Cameras of up to 1 kg are clamped on a drone's tray by a 1/4-20 screw from below, and this part, glued to the tray, lies between them so that the camera neither slips nor gets scratched. The tray is 133 mm long; measured from one end, it is 60 mm deep from 12 to 112 mm and narrows to 24 mm at both ends, and the screw slides fore and aft in a slot 6.6 mm wide and 36.6 mm long, centred at 64 mm. Nuts that may need replacing lie open in the tray within 5.5 mm of each end; the yearly need is 300.

One screw alone has to stop the camera from turning, so the mat must grip over a wide area. Rubber sheet, 1.5 mm thick, grips and evens out a camera's base, yet stays thin enough for the screw to clamp firmly. It is cut by laser, which needs no die for 300 a year.

The outline follows the tray 2 mm inside its edge, so that the rubber does not curl over and catch. At the ends it stops 7.5 mm short, for a length of 118 mm, which leaves the nuts uncovered.

The slot is 8 mm wide and 38 mm long, a little larger than the tray's. The screw's thread therefore cannot bite into the rubber when the user slides the camera to balance it.

CAD program (build123d, mm):

```python
"""Tray mat. x runs along the tray, and x = 0 lies 60 mm from the end that the brief measures from; z = 0 is the tray's top."""

import math
from build123d import *

CHEEK_X = (-60, 73)  # the tray's two ends
TRAY_DEPTH = 60
TRAY_TAPER_X = (-48, 52)
TRAY_END = 24
THUMB_X = 4
THUMB_SLOT = 30
MAT_L, MAT_INSET, MAT_T = 118, 2, 1.5


def outline(corners):
    """A face through corners (x, y, radius), each rounded by its own radius."""
    points, arcs, edges = [Vector(c[0], c[1]) for c in corners], [], []
    for k, (p, corner) in enumerate(zip(points, corners)):
        a, b = (points[k - 1] - p).normalized(), (points[(k + 1) % len(points)] - p).normalized()
        half, r = math.acos(a.dot(b)) / 2, corner[2]
        arcs.append((p + a * (r / math.tan(half)), p + (a + b).normalized() * (r / math.sin(half) - r), p + b * (r / math.tan(half)), r))
    for (start, middle, end, r), following in zip(arcs, arcs[1:] + arcs[:1]):
        if r:
            edges.append(Edge.make_three_point_arc(start, middle, end))
        if (following[0] - end).length > 1e-6:
            edges.append(Edge.make_line(end, following[0]))
    face = Face(Wire(edges))
    return face if face.normal_at().Z > 0 else -face


TRAY_SIDE = [(CHEEK_X[0], TRAY_END / 2, 0), *[(x, TRAY_DEPTH / 2, 6) for x in TRAY_TAPER_X], (CHEEK_X[1], TRAY_END / 2, 0)]
TRAY_OUTLINE = TRAY_SIDE + [(x, -y, r) for x, y, r in reversed(TRAY_SIDE)]

with BuildPart() as mat:
    with BuildSketch():
        add(outline(TRAY_OUTLINE))
        offset(amount=-MAT_INSET)
        with Locations((sum(CHEEK_X) / 2, 0)):
            Rectangle(MAT_L, TRAY_DEPTH, mode=Mode.INTERSECT)
        with Locations((THUMB_X, 0)):
            SlotCenterToCenter(THUMB_SLOT, 8, rotation=90, mode=Mode.SUBTRACT)
    extrude(amount=MAT_T)

result = mat.part
```
